We need the top shell of a survey drone's right outer wing, 30 a year, to be glued to a matching bottom shell, to ribs and to a rib at either end, 584 mm apart. The section is given: chord 366 mm inboard and 247 mm at the tip, rising 28 and 17 mm above a chord surface that twists by nearly 4 degrees. Taking the inboard end as datum, a servo arm 26 mm long comes up through this skin 350 mm out and 113 mm behind the leading edge there, its pivot about 15 mm below the surface; it swings 18 degrees each way in a plane turned 12 degrees from the flight direction. An elevon begins 192 mm out, with its hinge line about 57 mm ahead of the trailing edge, and hangs on 18 mm wide tape, half of it stuck to this shell's rear edge.

This shell makes most of the wing's shape, so its outer surface has to be true. Routed polystyrene foam gives that from a cutter path alone, with no mould to pay for, and glass cloth in epoxy under the paint hardens it.

I keep the wall at 3.5 mm and rout the inside to follow the outside. The hollow ends about 13 mm ahead of the hinge line, so the 8.5 mm of tape that sticks to this shell (half its width, less half the 1 mm hinge gap) has solid foam beneath it, and the lower shell has a land to glue to. At the inboard end of the elevon the inside corner is left round at 5 mm, as the cutter leaves it.

The servo arm gets a slot 28 mm long and 7 mm wide, turned by 12 degrees. At the skin the arm moves about 15 x tan 18° = 5 mm each way, so the slot clears it and still stays small on the suction side.

CAD program (build123d, mm):

```python
"""Right upper panel.

It is drawn as the left panel and mirrored at the end. The origin lies on the aircraft's centreline, z points up and the leading edge faces -y; the finished panel's inboard end is at x = -453.
"""

import functools
import math
from build123d import *

SPAN = 2100
SEAM_X = 450  # the outer panels come off here
PART_Z = 184  # the body's chord plane, where its two shells meet
WALL = 3.5  # of the foam shells, which are routed from extruded polystyrene
PLY = 3
BODY_ROWS = [
    (0, -277, 347, 62, 70, 32, 76, 70, 30, 14),
    (12, -277, 347, 62, 70, 32, 76, 70, 30, 11),
    (30, -273, 347, 59, 70, 30, 75, 70, 30, 1),
    (55, -259, 347, 51, 72, 24, 72, 72, 28, 0),
    (70, -238, 347, 45, 75, 20, 68, 75, 25, 0),
    (85, -201, 347, 40, 80, 16, 59, 80, 20, 0),
    (100, -149, 347, 37, 85, 13, 46, 85, 14, 0),
    (115, -95, 348, 35, 92, 8, 33, 92, 8, 0),
    (135, -55, 349, 34, 100, 3, 23, 100, 3, 0),
    (165, -34, 354, 33, 110, 1.5, 18, 110, 1.5, 0),
    (250, 0, 383, 31, 138, 1.5, 17, 138, 1.5, 0),
    (350, 41, 418, 29, 168, 1.5, 16, 168, 1.5, 0),
    (SEAM_X, 81, 447, 28, 195, 1.5, 15, 195, 1.5, 0),
]
WINGLET_T = 10
TIP_X = SPAN / 2 - WINGLET_T
TIP_ROW = (TIP_X, 211, 458, 17, 285, 1.5, 9, 285, 1.5, 0)
TIP_NOSE_Z, TIP_TAIL_Z = 203, 219  # dihedral and washout
PANEL_START = SEAM_X + PLY
PANEL_END = TIP_X - PLY
CORNER_R = 7  # of the openings in the foam
BOOM_X = 412
POD_DEPTH, POD_FLAT, POD_HALF, POD_NOSE, POD_RISE = 28, 14, 34, 56, 7  # the swelling of the wing round each boom
RAIL_X = 66
ELEVON_X, HINGE_Y = 645, (394, 402)  # the hinge's y at the elevon's root and at the tip
HINGE_GAP = 1
ELEVON_GAP = 1.5
LINK_YAW = 12
ARM_AT = (803, 272, 204.5)
ARM_OUT = 13.5
SERVO_EARS = (-11.5, 25.5)
SERVO_BAY = (60, 52)
SERVO_BAY_OUT = 4


def ease(t):
    t = min(max(t, 0), 1)
    return t * t * (3 - 2 * t)


def read(rows, x):
    """The row at x, on curves that pass through the given rows and never overshoot them."""
    rates = [[(v - u) / (b[0] - a[0]) for u, v in zip(a, b)] for a, b in zip(rows, rows[1:])]
    slopes = [rates[0], *([2 * p * q / (p + q) if p * q > 0 else 0 for p, q in zip(a, b)] for a, b in zip(rates, rates[1:])), rates[-1]]
    k = min(sum(x >= r[0] for r in rows[1:]), len(rows) - 2)
    h = rows[k + 1][0] - rows[k][0]
    t = (x - rows[k][0]) / h
    return [(1 + 2 * t) * (1 - t) ** 2 * a + t * (1 - t) ** 2 * h * p + t * t * (3 - 2 * t) * b + t * t * (t - 1) * h * q for a, b, p, q in zip(rows[k], rows[k + 1], slopes[k], slopes[k + 1])]


@functools.cache
def row_at(x):
    return read(BODY_ROWS if abs(x) <= SEAM_X else [BODY_ROWS[-1], TIP_ROW], abs(x))


def chord_z(x, y):
    out, (_, nose, tail, *_) = max(abs(x) - SEAM_X, 0) / (TIP_X - SEAM_X), row_at(x)
    return PART_Z + out * (TIP_NOSE_Z - PART_Z + (TIP_TAIL_Z - TIP_NOSE_Z) * (y - nose) / (tail - nose))


def nose_curve(y, nose, peak):
    return math.sqrt(max(1 - (max(peak - y, 0) / (peak - nose)) ** 2.2, 0))


def depth(x, y, side):
    """How far the reflexed section stands from its chord, above (side 1) or below (-1)."""
    _, nose, tail, top, crest, tail_top, bottom, keel, tail_bottom, ridge = row_at(x)
    full, peak, end = (top, crest, tail_top) if side > 0 else (bottom, keel, tail_bottom)
    if y < peak:
        return full * nose_curve(y, nose, peak)
    t = (y - peak) / (tail - peak)
    return end + (full - end) * (1 - 2.1 * t**2 + 1.1 * t**3) + ridge * t**4 if side > 0 else end + (full - end) * (1 - t**2.2)


def skin_z(x, y, side):
    _, nose, tail, *_ = row_at(x)
    plain, off = depth(x, y, side), POD_HALF - abs(abs(x) - BOOM_X)
    if side > 0:
        return chord_z(x, y) + plain + POD_RISE * ease(off / POD_HALF) * ((y - nose) / (tail - nose)) ** 8
    return chord_z(x, y) - plain - (POD_DEPTH * nose_curve(y, nose, nose + POD_NOSE) - plain) * ease(off / (POD_HALF - POD_FLAT))


def hinge_y(x):
    return HINGE_Y[0] + (HINGE_Y[1] - HINGE_Y[0]) * (abs(x) - ELEVON_X) / (TIP_X - ELEVON_X)


def room_span(x):
    """The station whose section the room follows (further out where the body's flank is steep), and the room's front and back."""
    station = abs(x) + WALL * ease(abs(x) / 40) * ease((300 - abs(x)) / 100)
    _, nose, tail, *_ = row_at(station)
    return station, nose + 8, hinge_y(x) - 10 if abs(x) >= SEAM_X else tail + 2


def room_z(x, y, side):
    """The inside of a shell. It runs out through the chord and leaves a land to glue along both edges."""
    station, front, back = room_span(x)
    lips = (depth(station, front, side) - WALL + 2) * math.exp((front - y) / 10)
    lips += max(depth(station, back, side) - WALL + 2, 0) * math.exp((y - back) / 14) * ease((abs(x) - RAIL_X) / 22)
    return chord_z(x, y) + side * (depth(station, y, side) - WALL - lips)


def spread(front, back, count):
    """Places from front to back that crowd toward both ends."""
    return [front + (back - front) * (1 - math.cos(math.pi * (0.04 + 0.86 * k / count)) - (1 - math.cos(0.04 * math.pi))) / (math.cos(0.04 * math.pi) - math.cos(0.9 * math.pi)) for k in range(count + 1)]


def curve(points):
    return Edge.make_spline([Vector(p) for p in points], parameters=list(range(len(points))))


def aerofoil(x):
    _, nose, tail, *_ = row_at(x)
    ys = [nose + (tail - nose) * (1 - math.cos(k * math.pi / 28)) for k in range(15)]
    points = [(x, y, skin_z(x, y, -1)) for y in ys[:0:-1]] + [(x, y, skin_z(x, y, 1)) for y in ys]
    return Wire([curve(points), Edge.make_line(points[-1], points[0])])


def under(points, base):
    """The outline between a curve and the level base."""
    a, b = points[0], points[-1]
    corners = [b, (b[0], b[1], base), (a[0], a[1], base), a]
    return Wire([curve(points), *(Edge.make_line(p, q) for p, q in zip(corners, corners[1:]))])


def room(stations, side):
    return Solid.make_loft([under([(x, y, room_z(x, y, side)) for y in spread(*room_span(x)[1:], 24)], PART_Z + (-20 if side > 0 else 60)) for x in stations])


@functools.cache
def panel_skin():
    return Solid.make_loft([aerofoil(PANEL_START + (PANEL_END - PANEL_START) * k / 8) for k in range(9)])


def prism(plan, low=0.0, high=500.0):
    return [Solid.extrude(face.moved(Location((0, 0, low))), (0, 0, high - low)) for face in plan.faces()]


LINK_OUT = Vector(math.cos(math.radians(LINK_YAW)), math.sin(math.radians(LINK_YAW)), 0)  # along the servo's axis
LINK_AFT = Vector(-LINK_OUT.Y, LINK_OUT.X, 0)
SERVO_AT = Vector(ARM_AT) - LINK_OUT * ARM_OUT  # under its ears


def behind_hinge(gap, root):
    with BuildSketch(mode=Mode.PRIVATE) as plan:
        Polygon((root, hinge_y(root) + gap), (SPAN / 2, hinge_y(SPAN / 2) + gap), (SPAN / 2, 500), (root, 500), align=None)
        fillet(plan.vertices().sort_by(Axis.Y)[0], 5)  # the router leaves it round
    return plan.sketch


def link_slot(at, length, width):
    with BuildSketch(mode=Mode.PRIVATE) as plan:
        with Locations((at[0], at[1])):
            SlotOverall(length, width, rotation=90 + LINK_YAW)
    return plan.sketch


def arm_slot():
    """The servo's arm swings in it."""
    return link_slot(ARM_AT, 28, 7)


SERVO_BAY_AT = SERVO_AT + LINK_OUT * SERVO_BAY_OUT + LINK_AFT * (sum(SERVO_EARS) / 2)


def servo_bay():
    """Only in the lower shell: a hexagon key reaches the servo's screws through it, and the servo drops out."""
    with BuildSketch(mode=Mode.PRIVATE) as plan:
        with Locations((SERVO_BAY_AT.X, SERVO_BAY_AT.Y)):
            RectangleRounded(*SERVO_BAY, CORNER_R, rotation=LINK_YAW)
    return plan.sketch


@functools.cache
def panel_shell(side):
    halves = []
    for x in (SEAM_X, TIP_X):  # the chord surface twists with the washout
        _, nose, tail, *_ = row_at(x)
        ys = (nose - 0.1 * (tail - nose), tail + 0.1 * (tail - nose))
        halves.append(Wire.make_polygon([(x, y, chord_z(x, y)) for y in ys] + [(x, y, PART_Z + side * 80) for y in ys[::-1]]))
    with BuildPart() as shell:
        add(panel_skin())
        add(Solid.make_loft(halves, ruled=True), mode=Mode.INTERSECT)
        add(room([SEAM_X + (TIP_X - SEAM_X) * k / 8 for k in range(9)], side), mode=Mode.SUBTRACT)
        add(prism(behind_hinge(-HINGE_GAP / 2, ELEVON_X - ELEVON_GAP)), mode=Mode.SUBTRACT)
        add(prism(arm_slot() if side > 0 else servo_bay()), mode=Mode.SUBTRACT)
    return shell.part


part = panel_shell(1)

with BuildPart() as other:
    add(part)
    mirror(about=Plane.YZ, mode=Mode.REPLACE)

result = other.part
```
